The metal heart of a small valve rotor; a polymer seal is moulded round it and finished in place. Zero is the port plane, and forward is toward the knob.

The seal's outside is a cone, 7 mm across at zero, half angle 10 degrees, wider forward. It runs from -2 to +2, is 0.8 mm thick, and has five grooves centred 72 degrees apart. It must not turn or slip on the core, and no metal may touch the valve's seat.

Behind, a driver has a slot 1.75 mm wide, 0.6 mm off centre, with its mouth at -3.55 and its floor at -6.85. Seen from the knob, with the slot level and its offset upward, one groove is centred at the right, over the slot's end. The rotor may settle by 0.9 mm and must fit one way round only. In front, a 4 mm ball centred at +9.3 presses with 95 N, and the core's end sits in a 7.9 mm bore.

Turning takes 0.3 N m, or 1.4 if the seal sticks. It works at 225 °C. Users lift it out with a magnet. 1,500 a year.

A stuck seal puts 1.4 N m through a tab that must fit a 1.75 mm slot. At 1.6 mm thick it twists with about 370 MPa, too much for soft stainless. Hardened 420 bears it, and it is magnetic.

The tab lies 0.6 mm off centre, like the slot, so the rotor enters one way only. It is 3.3 long, which leaves 0.95 mm under the tab and under the collar for settling.

The seal sits in a turned recess between collar and head. Both lie 0.2 mm below the sealing cone, which keeps their metal off the seat. The recess follows the cone, so the seal's wall stays at 0.8 mm over most of its length.

Five holes, 1.5 mm wide and 1 deep, sit under the grooves and fill with polymer. Turning would load these pegs alone with 0.3 N m / (5 × 1.5 mm² × 2.2 mm) = 18 MPa; a stuck seal would raise that to 85 MPa and shear them: at the recess's floor they would carry 1.4 N m / (5 × 1.77 mm² × 2.7 mm) = 59 MPa, and the seal's PPS-GF40 bears only about 30 in shear at 225 °C. So the tapered floor of the recess also has a straight knurl over 3 mm of its length: 25 grooves, 0.5 mm wide and 0.25 deep. Even without the pegs, whose holes take about 6.5 mm² from the knurl, that lowers the shear to 1.4 N m / ((25 × 0.5 mm × 3 mm - 6.5 mm²) × 2.7 mm) = 17 MPa, and it lets the seal swell evenly all round. The knurl is rolled before hardening, by a wheel tapered to keep its teeth in step along the floor. Its crests finish at the floor's size, so they don't thin the seal. The seal's designer is asked for 25 ribs to match on the seal's inside. A 120 degree dimple in the head centres the ball.

The model, in FreeCAD:

```python
"""Rotor core."""

import math
import FreeCAD as App
import Part
from FreeCAD import Vector

EDGE = 0.3  # lead-in and broken edge
PORTS = 10
CONE_D = 7
CONE_ANGLE = 10
TAB_T = 1.6
TAB_L = 3.3
TAB_LEAD = 0.4
TAB_OFFSET = 0.6  # tab and slot lie off centre, so that the rotor seats one way round only
SEAL_L, SEAL_WALL, SEAL_PROUD = 4, 0.8, 0.2  # it stands proud of collar and head, which keeps their metal off the seat
CORE_COLLAR_L, CORE_LAND, ROTOR_TOP = 0.6, 0.8, 8
ROTOR_Z = -SEAL_L / 2 - CORE_COLLAR_L - TAB_L
KEY_D, KEY_DEPTH = 1.5, 1  # a hole under each groove, which the jacket fills; these pegs swell where nothing seals
DIMPLE_D, DIMPLE_ANGLE = 3.5, 120
GROOVES = PORTS // 2
# A straight knurl on the recess's tapered floor holds a stuck seal, which would shear the pegs alone. Its crests lie on the floor.
GRIP_TEETH, GRIP_L, GRIP_DEPTH = 5 * GROOVES, 3, 0.25
GRIP_Z = CORE_LAND / 2  # the middle of the taper


def tan(degrees):
    return math.tan(math.radians(degrees))


def cone(offset):
    """Diameter of the sealing cone, so far ahead of the port plane."""
    return CONE_D + 2 * offset * tan(CONE_ANGLE)


def point_of(drill, angle=140):
    return drill / 2 / tan(angle / 2)


HEAD_D, TAB_D = cone(SEAL_L / 2) - 2 * SEAL_PROUD, cone(ROTOR_Z + TAB_L) - 2 * SEAL_PROUD
KEY_FLOOR = CONE_D / 2 - SEAL_WALL - KEY_DEPTH
DIMPLE_Z = ROTOR_TOP - point_of(DIMPLE_D, DIMPLE_ANGLE)
NECK = [(cone(CORE_LAND - SEAL_L / 2) - 2 * SEAL_WALL, -SEAL_L / 2), *[(cone(z) - 2 * SEAL_WALL, z) for z in (CORE_LAND - SEAL_L / 2, SEAL_L / 2)]]
ROTOR_CORE = (
    [(TAB_D, ROTOR_Z, EDGE), (TAB_D, ROTOR_Z + TAB_L), (cone(-SEAL_L / 2) - 2 * SEAL_PROUD, -SEAL_L / 2), *NECK, (HEAD_D, SEAL_L / 2), (HEAD_D, ROTOR_TOP, EDGE)],
    [(0, ROTOR_Z), (0, DIMPLE_Z), (DIMPLE_D, ROTOR_TOP)])


def chamfered(outside, inside):
    """Both contours as one loop of points, with their chamfers cut."""
    loop = [*outside, *inside[::-1]]
    spots = [Vector(corner[0] / 2, 0, corner[1]) for corner in loop]
    cut = []
    for k, (corner, spot) in enumerate(zip(loop, spots)):
        if len(corner) > 2:
            for other in (spots[k - 1], spots[(k + 1) % len(loop)]):
                cut.append(spot + (other - spot).normalize() * corner[2])
        else:
            cut.append(spot)
    return cut


def polygon_face(points):
    return Part.Face(Part.makePolygon([*points, points[0]]))


def key_holes():
    """The holes that key the seal to its core."""
    holes = []
    for k in range(GROOVES):
        angle = math.radians(360 / GROOVES * k)
        outward = Vector(math.cos(angle), math.sin(angle), 0)
        holes.append(Part.makeCylinder(KEY_D / 2, KEY_DEPTH + SEAL_WALL, outward * KEY_FLOOR, outward))
    return holes


beside_tab = [(TAB_T / 2 - TAB_LEAD, 0), (TAB_D, 0), (TAB_D, TAB_L), (TAB_T / 2, TAB_L), (TAB_T / 2, TAB_LEAD)]
core = polygon_face(chamfered(*ROTOR_CORE)).revolve(Vector(0, 0, 0), Vector(0, 0, 1), 360)
for side in (-1, 1):
    profile = polygon_face([Vector(-TAB_D, TAB_OFFSET + side * y, ROTOR_Z + z) for y, z in beside_tab])
    core = core.cut(profile.extrude(Vector(2 * TAB_D, 0, 0)))
core = core.cut(key_holes())

# Each groove of the knurl is cut by the edge of a square bar, laid along the taper.
bar_w = GRIP_DEPTH * math.sqrt(2)
bar = Part.makeBox(bar_w, bar_w, GRIP_L, Vector(-bar_w / 2, -bar_w / 2, -GRIP_L / 2))
on_taper = App.Placement(
    Vector(cone(GRIP_Z) / 2 - SEAL_WALL, 0, GRIP_Z),
    App.Rotation(Vector(0, 1, 0), CONE_ANGLE) * App.Rotation(Vector(0, 0, 1), 45))
bars = []
for k in range(GRIP_TEETH):
    turn = App.Placement(Vector(0, 0, 0), App.Rotation(Vector(0, 0, 1), 360 / GRIP_TEETH * k))
    bars.append(bar.transformed((turn * on_taper).toMatrix()))
core = core.cut(bars)

result = core.removeSplitter()
Part.show(result)
```
